We need a nut for the lower end of a measuring instrument's vertical shaft. It clamps a stack of bearing rings, spacer, motor sleeve and encoder hub up against a shoulder. The shaft is stainless steel with an M34 x 1 thread, and 8 mm of it stands out below the hub. The hub's end face runs from 36 to 42.8 mm diameter.

A fixed circuit board with a 50 mm hole surrounds the place, and the nut spins inside it. The board goes on after the nut and comes off before it. Nothing may hang below the shaft's end.

The axis reverses all day at up to 360°/s², and the nut must not creep. If someone snatches the whole tracker up by its handle, about 480 N hangs on it. It must come off again for service without harm to the shaft's thread. 500 a year, indoors, 0 to 40 °C.

A hexagon nut on M34 would not pass a 50 mm hole, so this is a round one, turned from C360 brass. Brass does not gall on a stainless thread, which matters for a nut that must come off again.

It is 46 mm across, which covers the hub's end face, but for up to 0.4 mm of its rim at each spanner notch, and clears the board by 2 mm all round. At 7 mm high it stays within the 8 mm of thread. The lifting load is small: 480 N over a thread shear area of about π × 34 × 7 / 2 = 370 mm² is 1.3 MPa.

Four notches, 5 mm wide and 2 deep, take a spanner from the end, so the spanner needs no room beside the nut. Against creeping there is a radial M3 hole midway between two notches, for a brass-tipped set screw that presses on the thread without marking it. Its key comes from the side, so it is tightened before the board goes on. Both ends are chamfered 0.5 mm.

The part in FreeCAD (millimetres):

```python
"""Azimuth nut."""

import FreeCAD as App
import Part
from FreeCAD import Vector

AZ_THREAD = 34
AZ_NUT_Z = 25
AZ_HUB_Z = 32
AZ_NUT_D = 46
NOTCH = (5, 2)


def make_round(d, length, edge=0.2):
    rod = Part.makeCylinder(d / 2, length)
    rims = [e for e in rod.Edges if isinstance(e.Curve, Part.Circle)]
    return rod.makeChamfer(edge, rims)


thread = AZ_THREAD
outside = AZ_NUT_D
height = AZ_HUB_Z - AZ_NUT_Z

nut = make_round(outside, height, 0.5)
nut = nut.cut(Part.makeCylinder(thread / 2, height + 2, Vector(0, 0, -1)))

notch = Part.makeBox(2 * NOTCH[1], NOTCH[0], height,
                     Vector(outside / 2 - NOTCH[1], -NOTCH[0] / 2, 0))
for angle in (45, 135, 225, 315):
    nut = nut.cut(notch.rotated(Vector(0, 0, 0), Vector(0, 0, 1), angle))

nut = nut.cut(Part.makeCylinder(3 / 2, outside / 2,
                                Vector(outside / 2, 0, height / 2),
                                Vector(-1, 0, 0)))

result = nut
Part.show(result)
```
